- Fixed base of one of four latches that hold a satellite on its launcher plate. Datum: latch axis and plate top.
- Plate: M5 threads at radius 40.6, at 30, 70, 110, 150, 195, 250, 290 and 345 degrees; 5 mm dowels at 90 and 270 degrees, their spacing uncertain by 0.04 mm.
- A 6 mm shaft along 90 degrees, 9.5 high, in needle bearings 10 x 9. Two housings need a third bearing at the 90 degree end.
- Cam on the shaft: 17.6 long over its 12 mm hubs; its lobe, 8 wide in the middle, swings 14 mm to either side, depending on the corner.
- Latch head: 48.8 diameter from height 17, drawn down by three M5 screws from below, radius 20, at 0, 120 and 240 degrees; 8.5 kN.
- Cup: 60 degree cone, 58.2 diameter at height 33.6, narrowing upward; flat outside it to 64.
- Pushers: 10 diameter, 5 mm shanks, radius 41, two to a housing, at 51 and 309 or at 129 and 231 degrees, depending on the corner.
- Pull 4.2 kN, shear 0.74 kN, cam 2 kN down.
- 120 a year.

Nearly everything here is round about one axis, so the housing is turned from 7075-T6 bar, then milled, drilled and black anodised. Seat, cone and well are cut in one chucking, so cup and head share an axis. The well is 49 mm, which lets the head float 0.1 mm a side.

The 68 mm body leaves 9.5 mm of wall beside the well and 2 mm to the pushers. The foot is 94 mm across and 4.2 mm thick, so the shaft's bore passes 0.3 mm above it. That bore runs right through at 9.98 mm, and all three bearings press into it.

The cam's slot is 29 x 18.6 mm. It is symmetrical, so one housing serves all corners, and leaves the cam 0.5 mm at each end.

One dowel enters a 5.02 mm hole. The other enters a slot with 0.3 mm each way, which takes up the spacing error but still sets the angle.

The model, in build123d:

```python
"""Lock housing."""

import math
from build123d import *

UP = (Align.CENTER, Align.CENTER, Align.MIN)
LEAD, EDGE = 0.4, 0.3  # lead-in chamfer and broken edge
CLEAR = {3: 3.4, 5: 5.5}  # clearance holes
R6 = 0.02


def polar(r, angle, centre=(0, 0)):
    return (centre[0] + r * math.cos(math.radians(angle)), centre[1] + r * math.sin(math.radians(angle)))


def tan(angle):
    return math.tan(math.radians(angle))


ROD_BEARING_OD = 10  # outside diameter, once pressed in
BOLT_R = 40.6  # the foot's screws and dowels
BOLT_ANGLES = (30, 70, 110, 150, 195, 250, 290, 345)
DOWEL_ANGLES, DOWEL_D = (90, 270), 5
FOOT_R, FOOT_T, FOOT_BLEND, SPOT_D = 47, 4.2, 4, 10.5
DOWEL_FIT, DOWEL_SLOT_PLAY = DOWEL_D + 0.02, 0.3  # the foot slips over one dowel by a hole, over the other by a slot with this play each way
BODY_R, SEAT_Z = 34, 33.6
CONE_R, CONE_TOP, CONE_SLOPE = 29.1, 38, 30  # cup-and-cone seat without play
WELL_Z = 16
WELL_D = 49
CAM_SLOT = (29, 18.6, 5.5)  # length, width, corner radius
ROD_Z = 9.5
ROD_BEARING_SEAT = ROD_BEARING_OD - R6
DRAW_R = 20
DRAW_ANGLES = (0, 120, 240)
DRAW_HOLE_D = 5.3
PUSHER_R = 41
PUSHER_ANGLE = 51
GUIDE_D = 5


def section(points):
    """Half the section of a turned piece, from corners (radius, height) or (radius, height, fillet)."""
    with BuildSketch(Plane.XZ, mode=Mode.PRIVATE) as half:
        with BuildLine():
            Polyline([p[:2] for p in points], close=True)
        make_face()
        for r, z, blend in (p for p in points if len(p) == 3):
            fillet(half.vertices().sort_by_distance((r, z, 0))[0], blend)
    return half.sketch


def along(at, axis, x_dir=None):
    """A place whose z points along axis."""
    return Plane(at, x_dir or ((0, 1, 0) if axis[0] else (1, 0, 0)), axis).location


CONE_TOP_R = CONE_R - (CONE_TOP - SEAT_Z) * tan(CONE_SLOPE)
HOUSING_OUTSIDE = [(CONE_TOP_R, CONE_TOP), (CONE_R, SEAT_Z), (BODY_R - LEAD, SEAT_Z), (BODY_R, SEAT_Z - LEAD),
                   (BODY_R, FOOT_T, FOOT_BLEND), (FOOT_R - LEAD, FOOT_T), (FOOT_R, FOOT_T - LEAD), (FOOT_R, 0)]
HOUSING_WELL = [(WELL_D / 2 + LEAD, CONE_TOP), (WELL_D / 2, CONE_TOP - LEAD), (WELL_D / 2, WELL_Z)]
PUSHER_ANGLES = [base + side * PUSHER_ANGLE for base in (0, 180) for side in (-1, 1)]
PUSHER_SEATS = [polar(PUSHER_R, angle) for angle in PUSHER_ANGLES]
DOWEL_HOLE_AT, DOWEL_SLOT_AT = (polar(BOLT_R, angle) for angle in DOWEL_ANGLES)


def dowel_slot():
    """Under the shaft, in line with both dowels: it clocks the housing, and takes up the error in their distance."""
    with BuildSketch(mode=Mode.PRIVATE) as slot:
        with Locations(DOWEL_SLOT_AT):
            SlotCenterToCenter(2 * DOWEL_SLOT_PLAY, DOWEL_FIT, rotation=DOWEL_ANGLES[1])
    return slot.sketch


with BuildPart() as housing:
    revolve(section([*HOUSING_OUTSIDE, (0, 0), (0, WELL_Z), *HOUSING_WELL[::-1]]))
    with BuildSketch():
        RectangleRounded(*CAM_SLOT)
        with Locations([polar(DRAW_R, a) for a in DRAW_ANGLES]):
            Circle(DRAW_HOLE_D / 2)
    extrude(amount=WELL_Z, mode=Mode.SUBTRACT)
    with Locations((0, 0, FOOT_T)):
        with Locations([polar(BOLT_R, a) for a in BOLT_ANGLES]):
            Cylinder(SPOT_D / 2, FOOT_BLEND, align=UP, mode=Mode.SUBTRACT)
            Hole(CLEAR[5] / 2, FOOT_T)
        with Locations(PUSHER_SEATS):
            Cylinder(SPOT_D / 2, FOOT_BLEND, align=UP, mode=Mode.SUBTRACT)
            Hole(GUIDE_D / 2, FOOT_T)
        with Locations(DOWEL_HOLE_AT):
            Hole(DOWEL_FIT / 2, FOOT_T)
    extrude(dowel_slot(), FOOT_T + EDGE, dir=(0, 0, 1), mode=Mode.SUBTRACT)
    mouths = housing.faces().sort_by(Axis.Z)[0].inner_wires()
    chamfer([edge for at in (DOWEL_HOLE_AT, DOWEL_SLOT_AT) for edge in mouths.sort_by_distance((*at, 0))[0].edges()], LEAD)
    with Locations(along((0, FOOT_R, ROD_Z), (0, 1, 0))):
        Hole(ROD_BEARING_SEAT / 2, 2 * FOOT_R)

result = housing.part
```
